This board carries all the robot's electronics; your job is outline, mounting and sockets. Datum is the board's centre: x to the robot's left, y to the rear.

It lies on six posts with M3 screws at x 0 and ±60, y ±28. The posts are printed in nylon with the robot's body and hold heat-set inserts. Cross walls stand at y −72.8 and +76.8. Leads from the rear: two wheel drives (six cores, 1.3 A), stepper (4), lift ranger (4), lower switch (2), upper switch (three-way), two beacons (2), and the battery (three-way, 6.5 A). From the front: two wheel drives, nose ranger (4). From the left wall: power switch (2, 6.5 A) and charge socket (three-way, 1 A).

Trainees plug these in, so different jobs must not share a plug. We use keyed connectors of 2 mm (2 A), 2.5 mm (3 A) and 3.96 mm pitch (10 A). Indoors; 50 boards a year.

Leads decide the layout: each socket sits at an edge its lead can reach, and the middle stays free for the electronics. The plate is 130 x 90 mm, 1.6 mm FR4, which reaches past the outer screws by 5 mm at left and right and by 17 mm at front and rear, and fits easily between the cross walls.

Eight sockets stand in a row at y 39 for what comes from the rear, three at y −39 for the front. Battery, power switch and charge socket stand along the left edge at x 58, turned by 90 degrees.

At 6.5 A, battery and switch need the 3.96 mm pitch. Motors, stepper, charging and beacons get 2.5 mm, rangers and limit switches 2 mm. Series and number of ways together make each job's plug unique; only like jobs share a type: the four wheel drives, the two rangers and the two beacons. Pin holes are 0.75, 1 and 1.7 mm to suit. The M3 screws have 3.6 mm holes, as 3.2 mm is too tight: printed nylon holds about 0.3 %, or 0.36 mm over the 120 mm between the outer posts, and 3.2 mm holes would take up only 0.2 mm. Holes of 3.6 mm take up 0.6 mm, inserts included, and no lead needs the board placed more closely.

The part in CadQuery (millimetres):

```python
"""Main board."""

import cadquery as cq

PCB_T = 1.6
BOARD = (130, 90)
BOARD_HOLES = [(x, y) for x in (-60, 0, 60) for y in (-28, 28)]
BOARD_DRILL = 3.6  # for M3: 0.3 all round takes up the scatter of the printed posts
SERIES = {  # JST: pitch, ends, width, height, mated height, pin, hole
    "PH": (2, 3.9, 4.5, 6, 8, 0.5, 0.75), "XH": (2.5, 4.9, 5.75, 7, 9.8, 0.64, 1), "VH": (3.96, 3.9, 8.5, 9.4, 16.5, 1.14, 1.7),
}
SOCKETS = {  # series, ways, x, y, turn; no two jobs share a plug
    "battery": ("VH", 3, 58, 15, 90), "rocker": ("VH", 2, 58, 1, 90), "charger": ("XH", 3, 58, -14, 90),
    "rear left": ("XH", 6, 36, 39, 0), "front left": ("XH", 6, 36, -39, 0), "rear right": ("XH", 6, -36, 39, 0), "front right": ("XH", 6, -36, -39, 0),
    "stepper": ("XH", 4, -2, 39, 0), "lift ranger": ("PH", 4, -17, 39, 0), "nose ranger": ("PH", 4, 0, -39, 0),
    "low limit": ("PH", 2, 10, 39, 0), "top limit": ("PH", 3, 20, 39, 0), "left beacon": ("XH", 2, 52, 39, 0), "right beacon": ("XH", 2, -52, 39, 0),
}


def socket_pins(name):
    """The holes of one socket on the main board."""
    series, ways, x, y, turn = SOCKETS[name]
    steps = [(k - (ways - 1) / 2) * SERIES[series][0] for k in range(ways)]
    return [(x, y + u) if turn else (x + u, y) for u in steps]


board = (
    cq.Workplane("XY")
    .box(*BOARD, PCB_T, centered=(True, True, False))
    .edges("|Z")
    .fillet(3)
    .faces(">Z")
    .workplane(origin=(0, 0, PCB_T))
    .pushPoints(BOARD_HOLES)
    .hole(BOARD_DRILL)
)
for name, (series, *_) in SOCKETS.items():
    board = board.pushPoints(socket_pins(name)).hole(SERIES[series][6])

result = board
```
